Job: seal a flat aluminium cover, 518 × 249 mm, to the frame of a rover's electronics box. It sees rain, dust and sun outdoors.

Datum is the cover's middle. The frame behind it is the edge of a 5 mm floor, from -123.5 to -118.5 mm, the edge of a 6 mm deck, from +118.5 to +124.5 mm, and at each side a post face from 239 to 259 mm out.

M3 screws pass through at heights of ±121 mm, 25, 75, 125, 175 and 225 mm to each side, and at 249 mm to each side at heights of ±25 and ±75 mm. The joint is planned for 0.8 mm when screwed down. The cover is taken off now and then and the seal must go back with it. Eight a year.

The seal must follow a narrow frame, take 28 screws and survive weather. EPDM sheet stands rain and sun. Laser cutting needs no die, which eight pieces a year would not repay.

It is one closed frame, so there is no joint to leak at the corners. Free it is 1 mm thick; squeezed to 0.8 mm it is compressed by a fifth.

The outline matches the cover, 518 × 249 mm. The window is 478 × 229 mm with 3 mm corners. That leaves 20 mm at the sides, the full width of the post faces, and 10 mm along floor and deck. Those edges are only 5 and 6 mm thick, so the strip reaches 4 mm past them inside. The extra width keeps the long, soft strips in one piece when they are handled.

The 3.4 mm holes hold the gasket in place on its screws. Beside them only about 0.8 mm of floor edge is left to seal on, and as little on the inner side at the deck. A 3.4 mm hole lets the gasket shift 0.2 mm on a 3 mm screw, which would leave 0.6 mm, so all the screws are started loosely and the gasket is centred before they are tightened.

CAD program (CadQuery, mm):

```python
"""Front gasket. As it is free; the panel squeezes it by a fifth.
x runs along the cover, y is the height above the ground, and z points outward from the frame; the cover's middle is at x = 0, y = 445.5"""

import cadquery as cq

GASKET_T, GASKET_FITTED = 1, 0.8  # flat rubber, free and under its screws
CLEAR = {3: 3.4, 4: 4.5, 5: 5.5, 6: 6.6, 8: 9}
BODY_X, BODY_Y, FRONT_HALF, FLANK_HALF = 440, 220, 260, 75
BELLY_Z, DECK_Z, PLATE, DECK_T, PANEL_T, WALL_T = 322, 570, 5, 6, 2, 8
FLOOR_Z, CEILING_Z = BELLY_Z + PLATE, DECK_Z - DECK_T
SCREW_STEP, SEAM_SCREW = 50, 10
BEVEL_WAY = cq.Vector(BODY_X - FRONT_HALF, BODY_Y - FLANK_HALF, 0).normalized()  # along the front right corner panel
BEVEL_OUT = cq.Vector(BEVEL_WAY.y, -BEVEL_WAY.x, 0)
SKIN = PANEL_T + GASKET_FITTED
BEVEL_ORIGIN = cq.Vector(FRONT_HALF, -BODY_Y, 0) - BEVEL_OUT * SKIN
FRONT_CORNER = BEVEL_ORIGIN + BEVEL_WAY * ((SKIN - BODY_Y - BEVEL_ORIGIN.y) / BEVEL_WAY.y)  # corners of floor and deck
SIDE_CORNER = BEVEL_ORIGIN + BEVEL_WAY * ((BODY_X - WALL_T - BEVEL_ORIGIN.x) / BEVEL_WAY.x)
BEVEL_L = round((BODY_X - FRONT_CORNER.x) / BEVEL_WAY.x - 1)
MID_Z, EDGE_Z = (CEILING_Z + FLOOR_Z) / 2, (FLOOR_Z - PLATE / 2, CEILING_Z + PLATE / 2)
BODY_H = 2 * (DECK_Z - MID_Z)  # panels and side walls end flush with the deck, so that water runs off it
BEVEL_SEAM = (SIDE_CORNER - FRONT_CORNER).Length - SEAM_SCREW - BEVEL_L / 2
SEAM_ROW = [MID_Z + k * SCREW_STEP for k in (-1.5, -0.5, 0.5, 1.5)]
PANEL_SCREWS = {
    "Front panel": [(k * SCREW_STEP - 225, z) for k in range(10) for z in EDGE_Z] + [(s * (FRONT_CORNER.x - SEAM_SCREW), z) for s in (1, -1) for z in SEAM_ROW],
    "Corner panel": [(k * 1.5 * SCREW_STEP - 5, z) for k in (-1, 0, 1) for z in EDGE_Z] + [(x, z) for x in (SEAM_SCREW - BEVEL_L / 2, BEVEL_SEAM) for z in SEAM_ROW]}
PANEL_L = {"Front panel": 2 * round(FRONT_CORNER.x), "Corner panel": BEVEL_L}
name = "Front panel"
t = GASKET_T
window = True

left, right = min(x for x, _ in PANEL_SCREWS[name]) + SEAM_SCREW, max(x for x, _ in PANEL_SCREWS[name]) - SEAM_SCREW
sheet = cq.Workplane("XY", origin=(0, MID_Z, 0)).rect(PANEL_L[name], BODY_H).extrude(t)
sheet = sheet.cut(cq.Workplane("XY").pushPoints(PANEL_SCREWS[name]).circle(CLEAR[3] / 2).extrude(t))
if window:
    sheet = sheet.cut(
        cq.Workplane("XY", origin=((left + right) / 2, MID_Z, 0))
        .rect(right - left, BODY_H - 4 * PLATE)
        .extrude(t)
        .edges("|Z")
        .fillet(3)
    )

result = sheet
```
